- Links the two stages of a finger-joint reducer: three first-stage planets drive it, and it drives the second stage's sun.
- Planets: bore 2.03 mm, width 1.8 mm, evenly spaced at 4.95 mm radius, on the front side.
- Sun: 11 teeth, module 0.3, profile shift +0.3, 3.1 mm long. It must turn with this part and stand 1.9 mm out of its rear.
- There is 1.35 mm along the axis between the planets of the two stages.
- It turns inside an internal gear whose tooth tips leave a 15.9 mm opening.
- At stall it passes 93 mN m, and turns at up to 185 rpm, both ways, greased.
- 70 a year.

With 1.35 mm between the stages, there is no room for pin heads or a hub. The disc is 1.2 mm thick and its three 1.99 mm pins are one piece with it. Each pin carries 93/(3 × 4.95) = 6.3 N, which bends it with only about 8 MPa.

The sun needs no separate key. A socket in the shape of its own teeth is broached through the disc, with 0.03 mm of play, and the sun is bonded in. At 1.65 mm radius the torque makes 56 N, shared by eleven teeth.

The disc is 13.4 mm across, which gives 0.75 mm of rim outside the pins and 1.25 mm of clearance to the internal gear. Three 3 mm holes lie between the pins.

It is turned on a stub of 42CrMo4 bar, where the pins are milled from the solid, then parted off and broached.

CAD program (FreeCAD, mm):

```python
"""Planet carrier."""

import FreeCAD as App
import Part
from FreeCAD import Vector
import math

PIN = 1.99
MODULE, SHIFT, BACKLASH = 0.3, 0.3, 0.02
SUN_Z = 11
PLANET_Z = 22
ORBIT = MODULE * (SUN_Z + PLANET_Z) / 2
CARRIED_PLANETS = (0, 120, 240)
PLANET_W = 1.8
CARRIER_W = 1.2
CARRIER_D = 13.4
CARRIER_WINDOW = 3


def polar(r, angle, z=0):
    return Vector(r * math.cos(math.radians(angle)), r * math.sin(math.radians(angle)), z)


def gear_outline(teeth, shift, module=MODULE, angle=20, thinner=BACKLASH, tip=1, root=1.25):
    """Involute teeth, the first on +x."""
    pitch_r, pressure = module * teeth / 2, math.radians(angle)
    base_r = pitch_r * math.cos(pressure)
    tip_r, root_r = pitch_r + module * (tip + shift), pitch_r - module * (root - shift)

    def half(r):
        at_r = math.acos(min(base_r / r, 1))
        return 90 / teeth + math.degrees(
            (2 * shift * module * math.tan(pressure) - thinner) / (2 * pitch_r)
            + math.tan(pressure) - pressure - math.tan(at_r) + at_r
        )

    foot_r, edges = max(base_r, root_r), []
    for k in range(teeth):
        middle = 360 * k / teeth
        up, down = (
            [polar(r, middle + side * half(r)) for r in (root_r, foot_r, (foot_r + tip_r) / 2, tip_r)]
            for side in (-1, 1)
        )
        following = polar(root_r, 360 * (k + 1) / teeth - half(root_r))
        if foot_r > root_r:
            edges.append(Part.makeLine(up[0], up[1]))
        edges.append(Part.Arc(up[1], up[2], up[3]).toShape())
        edges.append(Part.Arc(up[3], polar(tip_r, middle), down[3]).toShape())
        edges.append(Part.Arc(down[3], down[2], down[1]).toShape())
        if foot_r > root_r:
            edges.append(Part.makeLine(down[1], down[0]))
        edges.append(Part.makeLine(down[0], following))
    return Part.Face(Part.Wire(edges))


def sun_socket():
    """A sun gear's own teeth serve as its spline: it slides in with 0.03 of play, and is bonded flush with the far face."""
    return gear_outline(SUN_Z, SHIFT, thinner=BACKLASH - 0.03, tip=1.05, root=1.2)


carrier = Part.makeCylinder(CARRIER_D / 2, CARRIER_W)
socket = sun_socket().extrude(Vector(0, 0, CARRIER_W))
windows = [Part.makeCylinder(CARRIER_WINDOW / 2, CARRIER_W, polar(4.4, a + 60)) for a in CARRIED_PLANETS]
carrier = carrier.cut([socket] + windows)

pins = [Part.makeCylinder(PIN / 2, PLANET_W, polar(ORBIT, a, CARRIER_W)) for a in CARRIED_PLANETS]
carrier = carrier.multiFuse(pins).removeSplitter()

result = carrier
Part.show(result)
```
